Behind a robot arm's shoulder, one part must hold two home switches and stop two moving links. Positions are from the shoulder axis and the arm's mid-plane.

- It is fixed to two upright edges 21 mm behind the axis, 20 to 25.5 mm to each side, with M3 holes 22.75 mm out, 29 and 38 mm below the axis.
- The upper arm (13 mm right to 5.5 mm left) must stop when its flat back passes through the points 21 mm behind, 3.5 mm above and 30.4 mm behind, 12.6 mm above. Up to 37 mm along the arm from the shoulder this back is closed, and the solid right wall, 4 mm thick, carries it.
- The crank (6.5 to 13 mm left) must stop when its underside passes through 21 mm behind, 21.3 mm below and 25 mm behind, 22.4 mm below.
- Each switch must have clicked 0.8° earlier. It has two 2.3 mm screws 6.5 mm apart, and its holes are then 6.6 mm from the link.
- Either link may stall with 1.8 N m. Motors at about 60 °C are close by.
- Yearly need: 200, no moulds.

Both stops and both switches refer to the same shoulder, so one print keeps their positions together. PETG stands the warmth of the motors. The bracket is printed on the face that lies against the arm's body.

A plate 51 × 19 × 4 mm takes the four screws. From it rise two features:

- An upright 3.8 mm thick, 8.7 to 12.5 mm right of the middle. Its sloping top edge meets the upper arm's solid right wall. About 25 mm from the shoulder a stall presses with 1.8 / 0.025 = 72 N. A 2 mm haunch behind the plate leads this toward the right-hand screws.
- A pad on the plate's top edge, 6.5 to 12.7 mm left, under the crank. Its 64 N (1.8 / 0.028) goes straight down into the plate.

The shoulder switch lies on the upright and the elbow switch on a lug beside the pad. Their screw heads are sunk from behind, with 2.4 mm of wall under them. How the upright bears repeated stalls is to be tested.

CAD program (CadQuery, mm):

```python
"""Switch bracket. The shoulder axis is at x = 0, z = 127 and the arm's mid-plane at y = 0; x points forward, y left and z up."""

import math
import cadquery as cq

ARM = 140  # upper arm, from pivot to pivot
SHOULDER_Z = 127
CRANK = 40  # crank, from pivot to pivot
UPPER_HOME = 137
CRANK_HOME = 206
OVERRUN = 0.8  # degrees past home, where each link meets a printed stop before its switch bottoms
PAN = {2.3: (4, 1.4, 2.2), 3: (5.6, 2.4, 3), 6: (12, 4.6, 6.9)}
CLEAR = {2.3: 2.5, 3: 3.4, 4: 4.2, 6: 6.2}
CHEEK_X = 21
CHEEK_IN = 20
CHEEK_OUT = 25.5
EDGE_HOLES_Z = (89, 98)
UPPER_FOOT = 12
UPPER_HEAD = 8
CRANK_IN, CRANK_HUB, CRANK_TIP = 6.5, 30, 14
SWITCH_HOLES = 6.5
SWITCH_PRESSED = 6.6  # from the holes to what presses the lever, at home: past its click and short of its stop
SWITCH_WALL = 2.4  # under the heads of its screws
BRACKET_T, BRACKET_Z, BRACKET_X, LUG_T = 4, (85, 104), -37.5, 3.8
HAUNCH = (2, 7)  # where the plate meets the upright: height, length
UPRIGHT_Y, LUG_Y = -8.7, 12.7  # the faces that the shoulder and elbow switches lie on
SHOULDER_SWITCH_AT, ELBOW_SWITCH_AT = 27, 39  # along the upper arm and the crank
SIDES = (-1, 1)  # right, left
UPPER_TAPER = math.degrees(math.atan2(UPPER_FOOT - UPPER_HEAD, ARM))
CRANK_TAPER = math.degrees(math.asin((CRANK_HUB - CRANK_TIP) / 2 / CRANK))
EDGE_HOLES = [(s * (CHEEK_IN + CHEEK_OUT) / 2, z) for s in SIDES for z in EDGE_HOLES_Z]


def flank(y):
    """The side plane at y: its sketches are in x and z."""
    return cq.Workplane("XZ", origin=(0, y, 0))


def axle(x, y, z, side):
    """A place whose own z points to that side."""
    return cq.Location(cq.Plane(origin=(x, y, z), xDir=(1, 0, 0), normal=(0, side, 0)))


def raised(angle):
    """Turns a link's x that far above level."""
    return cq.Location((0, 0, 0), (0, 1, 0), -angle)


def spot(place, x=0, y=0):
    """The point at x, y in a place's own frame."""
    return cq.Vector(*(place * cq.Location((x, y, 0))).toTuple()[0])


SHOULDER = cq.Location((0, 0, SHOULDER_Z))
SHOULDER_SWITCH, SHOULDER_STOP = (SHOULDER * raised(UPPER_HOME + past) * cq.Location((0, 0, UPPER_FOOT)) * raised(-UPPER_TAPER)
                                  * axle(SHOULDER_SWITCH_AT, UPRIGHT_Y, off, 1)
                                  for past, off in ((0, SWITCH_PRESSED), (OVERRUN, 0)))
ELBOW_SWITCH, ELBOW_STOP = (SHOULDER * raised(CRANK_HOME + past - CRANK_TAPER) * axle(ELBOW_SWITCH_AT, LUG_Y, CRANK_HUB / 2 + off, -1)
                            * cq.Location((0, 0, 0), (0, 0, 1), 180)
                            for past, off in ((0, SWITCH_PRESSED), (OVERRUN, 0)))


def switch_holes(thick):
    """Two sunk screws behind the face that a switch lies on."""
    points = [(s * SWITCH_HOLES / 2, 0) for s in SIDES]
    return (
        cq.Workplane("XY", origin=(0, 0, -thick))
        .pushPoints(points).circle(CLEAR[2.3] / 2).extrude(thick)
        .pushPoints(points).circle((PAN[2.3][0] + 0.3) / 2).extrude(thick - SWITCH_WALL)
    )


low, high = BRACKET_Z
top = spot(SHOULDER_STOP, 4)


def under(stop, x):
    a, b = spot(stop), spot(stop, 1)
    return x, a.z + (b.z - a.z) * (x - a.x) / (b.x - a.x)


lug = [spot(ELBOW_SWITCH, x, y) for x, y in ((7, 3.5), (-6.5, 3.5), (-6.5, -3.5))]

plate = (
    cq.Workplane("YZ", origin=(-CHEEK_X, 0, (low + high) / 2))
    .rect(2 * CHEEK_OUT, high - low)
    .extrude(-BRACKET_T)
    .faces("<X").edges("|Z").chamfer(0.6)
)

# the upright's sloping edge stops the upper arm
upright = (
    flank(UPRIGHT_Y - LUG_T)
    .polyline([(-CHEEK_X, low), under(SHOULDER_STOP, -CHEEK_X), (top.x, top.z), (BRACKET_X + 2, top.z), (BRACKET_X, top.z - 2),
               (BRACKET_X, high), (-CHEEK_X - BRACKET_T, low)])
    .close()
    .extrude(-LUG_T)
)

# a haunch leads the stop's load from the upright to the right screws
haunch = (
    cq.Workplane("XY", origin=(-CHEEK_X - BRACKET_T, UPRIGHT_Y - LUG_T, low))
    .polyline([(0, -HAUNCH[1]), (0, LUG_T), (-HAUNCH[0], LUG_T), (-HAUNCH[0], 0)])
    .close()
    .extrude(high - low)
)

# this pad stops the crank
pad = (
    flank(CRANK_IN)
    .polyline([(-CHEEK_X, high), under(ELBOW_STOP, -CHEEK_X), under(ELBOW_STOP, -CHEEK_X - BRACKET_T), (-CHEEK_X - BRACKET_T, high)])
    .close()
    .extrude(-(LUG_Y - CRANK_IN))
)

# carries the elbow switch
elbow_lug = (
    flank(LUG_Y)
    .polyline([(-CHEEK_X, low), (-CHEEK_X, lug[0].z), *[(p.x, p.z) for p in lug], (-CHEEK_X - BRACKET_T, low)])
    .close()
    .extrude(-LUG_T)
)

bracket = plate.union(upright).union(haunch).union(pad).union(elbow_lug)

screws = switch_holes(LUG_T).val()
for place in (SHOULDER_SWITCH, ELBOW_SWITCH):
    bracket = bracket.cut(cq.Workplane(obj=screws.moved(place)))

edge_holes = (
    cq.Workplane("YZ", origin=(-CHEEK_X, 0, 0))
    .pushPoints(EDGE_HOLES)
    .circle(CLEAR[3] / 2)
    .extrude(-BRACKET_T)
)

result = bracket.cut(edge_holes)
```
